An energy chain, 140 wide and 62 high, rolls to and fro behind a machine's beam. It needs a tray that carries it and hides the cables beneath it. Take x from the beam's middle, y from the chain's centre line and z from the tray's seat. At each end the tray sits on a housing, between x 1003 and 1165, with M4 nuts at x 1084, y ±74. Between these a cable opening of 136 x 126, with corners of 8 and its middle at x 1084, y -0.5, leads down into the housing.

Two brackets reach under it at x ±400, with M4 screws coming up at y ±45. A raised floor for the chain, with edges up to z 68, is welded between the tray's walls. Chain, cables and raised floor weigh about 20 kg. The tray may not pass the housings' outer faces. 200 machines a year, one each.

A channel of 1.9 mm DC01, laser-cut and bent, is light and stiff enough to span the housings by itself. It is 2330 long, flush with their outer faces, and 171 wide. That leaves 167 inside for the raised floor and the 140 chain on it.

The walls are 80 high, so they cover the raised floor's edges and hold the chain sideways. They also give the stiffness. With about 4·10⁵ mm⁴ and 300 N in all, the middle sags 5·300·2170³/(384·210000·4·10⁵), about 0.5 mm, without any help from the brackets. The walls' upper corners are rounded to 20 because they are exposed at the ends.

Openings matching the housings let the cables through. The bracket screws come from below, where the sheet is too thin for threads, so it has holes for clinch nuts. The end screws go down through clearance holes.

The model, in CadQuery:

```python
"""Chain tray. Here y runs from the beam's middle, and the chain's centre line lies at y 440.5."""

import cadquery as cq


def grid(us, vs):
    return [(u, v) for u in us for v in vs]


def pair(half, middle=0):
    return middle - half, middle + half


SKIN = 1.9  # covers
LONG_BEND_R = 3
CLEAR = {3: 3.4, 4: 4.5, 5: 5.5, 6: 6.6, 8: 9, 10: 11}  # clearance holes to ISO 273
CLINCH = {4: 5.4, 5: 6.4, 6: 8.7}  # holes for self-clinching nuts, where sheet is thinner than its screw
HOUSING_OUT = 1165
HOUSING_IN = 1003
SHOULDER_Y = 526  # rear of the housing's lower step
CABLE_WELL = ((HOUSING_IN + HOUSING_OUT) / 2, 440)
WELL_SIZE = (136, 126, 8)  # with its corner radius
TRAY_Y = (355, SHOULDER_Y)
TRAY_H = 80
X_CHAIN_Y = sum(TRAY_Y) / 2
TRAY_ARM_X = pair(400)
TRAY_END_SCREWS = grid(pair(CABLE_WELL[0]), pair(74, X_CHAIN_Y))
TRAY_SCREWS = grid(TRAY_ARM_X, pair(45, X_CHAIN_Y))

TRAY_W = TRAY_Y[1] - TRAY_Y[0]

inside = (
    cq.Workplane("XY", origin=(0, X_CHAIN_Y, SKIN))
    .box(2 * HOUSING_OUT, TRAY_W - 2 * SKIN, TRAY_H - SKIN, centered=(True, True, False))
    .edges("|X and <Z")
    .fillet(LONG_BEND_R)
)
wells = (
    cq.Workplane("XY")
    .pushPoints(grid(pair(CABLE_WELL[0]), [CABLE_WELL[1]]))
    .rect(*WELL_SIZE[:2])
    .extrude(SKIN)
    .edges("|Z")
    .fillet(WELL_SIZE[2])
)
screws = cq.Workplane("XY").pushPoints(TRAY_SCREWS).circle(CLINCH[4] / 2).extrude(SKIN)
end_screws = cq.Workplane("XY").pushPoints(TRAY_END_SCREWS).circle(CLEAR[4] / 2).extrude(SKIN)

result = (
    cq.Workplane("XY", origin=(0, X_CHAIN_Y, 0))
    .box(2 * HOUSING_OUT, TRAY_W, TRAY_H, centered=(True, True, False))
    .edges("|X and <Z")
    .fillet(LONG_BEND_R + SKIN)
    .cut(inside)
    .edges("|Y and >Z")
    .fillet(20)
    .cut(wells)
    .cut(screws)
    .cut(end_screws)
)
```
